Under the three poles of a 5 kV contactor, live bolt heads look down on the earthed cabinet floor. They need a cover. In mm: x from the middle pole, y rearward from the poles' axes, heights from the floor.

- M12 heads at x 0 and ±127, y 0, end at height 54.5; their washers are 29 wide. M6 heads lie at y 45, ending at 57.8.
- A moulded skirt surrounds them, 367 wide, from y −68 to 110, open at the rear. It and two partitions at x ±63.5 end at height 45.
- The moulding has M5 threads, 14 deep, at x ±63.5 and ±175, y −48 and 90.
- An earthed steel rib stands 11 in front of the skirt and reaches below its edge.
- The earthed pan lies 3 beside the skirt on both sides, from height 63 up, and runs back to y 60.
- Live metal needs 90 through air to earth, or a solid wall between.
- The cover comes off when a bottle is changed.
- 400 a year.

Bare, the M12 heads would have 54.5 mm of air to the floor, where 90 are asked. A solid board across the skirt blocks that way. The only one left leads out at the open rear and down, about 105 mm from the M6 heads.

The board is glass-polyester laminate, 3.2 mm thick, drilled and routed to 366 × 178 mm. It covers skirt and partitions in one piece, so no seam lies under a pole.

Its front and side joints matter most. Through a crack in front, washer to rib would be little more than 53.5 + 11 = 64.5 mm. Through one at a side, an outer pole's washer would have about 46 mm to the skirt's outer edge and 18 mm up to the pan, 64 mm in all. I therefore bed the board in silicone on skirt and partitions, which can be cut and laid anew when a bottle is changed.

Eight 5.5 mm holes match the threads in the moulding. The bolts are nylon, since steel ones would bring metal into the barrier, and they only have to hold a light board against its sealant.

The model, in build123d:

```python
"""Floor barrier. Covers the live bolts under the cells; it is bedded in silicone on skirt and partitions, so that no air path crosses the joint. Its top face lies at z = 0, which is 45 above the floor."""

import math
from build123d import *

BOARD = 3.2  # glass-polyester barrier sheet
CLEAR = {3: 3.4, 4: 4.5, 5: 5.5, 6: 6.6, 8: 9, 10: 11, 12: 13.5}  # clearance holes, ISO 273 medium
PITCH = 127
CELL_Y = (-68, 110)
CELL_X = 184
FLOOR_SCREW_X = (PITCH / 2, 175)
FLOOR_SCREW_Y = (-48, 90)
UP = (0, 0, 1)
DOWN = (0, 0, -1)
SIDES = (-1, 1)
FLOOR_SCREW_POINTS = [(s * x, y) for s in SIDES for x in FLOOR_SCREW_X for y in FLOOR_SCREW_Y]
ON_FLOOR = (Align.CENTER, Align.CENTER, Align.MIN)


def sin(degrees):
    return math.sin(math.radians(degrees))


def cos(degrees):
    return math.cos(math.radians(degrees))


def outline(corners):
    """A flat face through corners (u, v), or (u, v, radius) where they are rounded."""
    points, turns, edges = [Vector(c[0], c[1]) for c in corners], [], []
    for k, (corner, point) in enumerate(zip(corners, points)):
        radius = corner[2] if len(corner) > 2 else 0
        back, on = (points[k - 1] - point).normalized(), (points[(k + 1) % len(points)] - point).normalized()
        half = back.get_angle(on) / 2
        run = radius * cos(half) / sin(half) if radius else 0
        turns.append((point + back * run, point + (back + on).normalized() * (radius / sin(half) - radius) if radius else None, point + on * run))
    for (start, middle, end), (following, _, _) in zip(turns, turns[1:] + turns[:1]):
        if middle is not None:
            edges.append(Edge.make_three_point_arc(start, middle, end))
        if (following - end).length > 1e-6:
            edges.append(Edge.make_line(end, following))
    face = Face(Wire(edges))
    return face if face.normal_at().Z > 0 else -face


def rectangle(u, v, radius=0):
    """The corners of a rectangle from u[0] to u[1] and v[0] to v[1]."""
    return [(u[0], v[0], radius), (u[1], v[0], radius), (u[1], v[1], radius), (u[0], v[1], radius)]


def about(size, middle=0):
    return middle - size / 2, middle + size / 2


def along_z(corners, z, mode=Mode.ADD):
    """Extrudes a sketch in x, y from z[0] to z[1]."""
    extrude(Plane.XY.offset(z[0]) * outline(corners), amount=z[1] - z[0], dir=UP, mode=mode)


def facing(point, way):
    """A place at the point whose z points that way."""
    return Plane(origin=point, z_dir=way).location


def bosses(diameter, length, way, points, mode=Mode.ADD):
    with Locations(*[facing(point, way) for point in points]):
        Cylinder(diameter / 2, length, align=ON_FLOOR, mode=mode)


def holes(diameter, depth, way, points):
    bosses(diameter, depth, way, points, Mode.SUBTRACT)


with BuildPart() as barrier:
    along_z(rectangle(about(2 * (CELL_X - 1)), CELL_Y, 3), (-BOARD, 0))
    holes(CLEAR[5], BOARD, DOWN, [(*at, 0) for at in FLOOR_SCREW_POINTS])

result = barrier.part
```
